In a drone's rotor drive, the motor must turn the rotor shaft without carrying any of the rotor's side loads. Both have their own bearings, and their axes may lie up to 0.3 mm apart. One loose piece is to link them.

- Motor side: a pocket 27 x 28.06 mm and 11.5 deep, with 3.2 mm corners, in an anodised aluminium flange.
- Shaft side: an alloy steel tang, 18.5 mm in diameter with flats 10 mm apart, parallel to the pocket's 28.06 mm direction. It stops 0.5 mm above the pocket's floor and is 11.5 mm long.
- Torque 13.8 N m in hover and 27 N m at peak, at 2,300 rpm in one direction.
- Small sliding movements every turn, greased at assembly and then shut in.
- Twenty a year.

With two axes slightly apart, the piece must slide one way in the pocket and the other way on the tang, as in an Oldham coupling. It is 26 x 28 mm. Across its 28 mm it fits the pocket with 0.06 mm of play and drives, while the other direction has 1 mm of float. The window fits the tang's flats at 10.06 mm and is 20 mm long, which leaves 1.5 mm of float across the first.

The tang is the tighter contact. Its flats are 15.6 mm long and overlap the slider by 10.5 mm, so 27 N m gives a peak pressure of about 64 MPa, and hover half that. Phosphor bronze bears this and runs well on alloy steel with grease. Aluminium would gall, and plastic would creep.

At 11 mm thick it nearly fills the pocket's depth and stays 0.5 mm below the rim. It is milled from plate in two set-ups, with corners that suit the pocket's 3.2 mm.

CAD program (CadQuery, mm):

```python
"""Coupling slider."""

import cadquery as cq

TANG_D = 18.5
TANG_FLATS = 10
SLIDER, SLIDER_T, SLIDER_FLOAT, SLIDER_PLAY = (26, 28), 11, 1, 0.06  # an Oldham coupling, greased


def slider(thickness):
    """It floats along x in the flange, and the shaft's tang along y in it."""
    body = cq.Workplane("XY").rect(*SLIDER).extrude(-thickness).edges("|Z").fillet(3.2)
    slot = (
        cq.Workplane("XY")
        .rect(TANG_FLATS + SLIDER_PLAY, TANG_D + SLIDER_FLOAT + 0.5)
        .extrude(-thickness)
        .edges("|Z")
        .fillet(1.7)
    )
    return body.cut(slot)


result = slider(SLIDER_T)
```
